- Ties the two side rails of a moving simulator frame together. Two of the three also carry the seat.
- The rails' inner faces are 500 mm apart.
- At each end, two M8 screws come through the rail along the bar's length. They sit 20 mm either side of its centre, and reach 20 mm past the rail's face.
- Two bars stand with the screws one above the other; the one under the seat's front has them side by side.
- Seat rails rest on top, 110 mm either side of mid-length, each held by one M8 screw from above. Cable clips must fit anywhere along the bar.
- Worst load: 1 kN down at each seat rail.
- Dry indoor use; 900 a year.

One part can serve all three places if it takes screws in its ends and clamps along its faces. A 40 x 80 slot profile in 6063-T6 does both. Its two cores lie 40 mm apart, just where the rails' screws arrive, and need only tapping.

The bar is sawn to 500 mm, and its square ends set the frame's width. The cores are tapped M8, 23 mm deep at both ends, which leaves 3 mm beyond the screws.

The worst case is the bar lying flat, only 40 mm deep. With 1 kN at 140 mm from each end the moment is 140 N m. Corners and slot lips alone give more than 4 cm³, so the stress is below 35 MPa. The seat rails' screws and the cable clips use the slots, so the bar needs no cross holes.

The part in CadQuery (millimetres):

```python
"""Crossbar."""

import cadquery as cq

CELL = 40
HALF_SLOT = [(4.1, 0), (4.1, 4.5), (6.9, 4.5), (6.9, 2), (10.25, 2), (10.25, 7.75), (5.8, 12.2)]
wall, core, corner, void = 2, 6.8, 3, 6
CORE_THREAD = 23
FRAME_W = 580
CROSS_L = FRAME_W - 2 * CELL
SLOTS = (-CELL / 2, CELL / 2)  # the two slots of a broad face

length = CROSS_L
cells = 2
cell = CELL
thread = (8, CORE_THREAD)


def slot_shape(half):
    """A groove that opens at y = 0 and reaches toward -y, from half its outline."""
    side = [(half[0][0], 1)] + [(a, -d) for a, d in half[1:]]
    points = side + [(-a, y) for a, y in side[::-1]]
    return cq.Workplane("XY").polyline(points).close().extrude(length)


# A slot profile, cells long in x and one cell high.
bar = cq.Workplane("XY").rect(cell * cells, cell).extrude(length).edges("|Z").fillet(corner)

slot = slot_shape(HALF_SLOT)
for s in (1, -1):
    broad = slot.rotate((0, 0, 0), (0, 0, 1), 90 - 90 * s)
    for x in SLOTS:
        bar = bar.cut(broad.translate((x, s * cell / 2, 0)))
    narrow = slot.rotate((0, 0, 0), (0, 0, 1), -90 * s)
    bar = bar.cut(narrow.translate((s * cell * cells / 2, 0, 0)))

(floor, depth), chamber = HALF_SLOT[-1], HALF_SLOT[-2][0]
between = [(cell / 2 - chamber - wall, cell / 2 - wall), (cell / 2 - chamber - wall, chamber), (depth, floor)]
between += [(x, -y) for x, y in between[::-1]]
hollow = (
    cq.Workplane("XY")
    .polyline(between + [(-x, y) for x, y in between[::-1]])
    .close()
    .extrude(length)
)
bar = bar.cut(hollow)

voids = (
    cq.Workplane("XY")
    .rarray(cell * cells - 2 * wall - void, cell - 2 * wall - void, 2, 2)
    .rect(void, void)
    .extrude(length)
    .edges("|Z")
    .fillet(1)
)
bar = bar.cut(voids)

centres = [(x, 0) for x in SLOTS]
bar = bar.cut(cq.Workplane("XY").pushPoints(centres).circle(core / 2).extrude(length))
for z in (0, length - thread[1]):
    bar = bar.cut(
        cq.Workplane("XY", origin=(0, 0, z)).pushPoints(centres).circle(thread[0] / 2).extrude(thread[1])
    )

result = bar
```
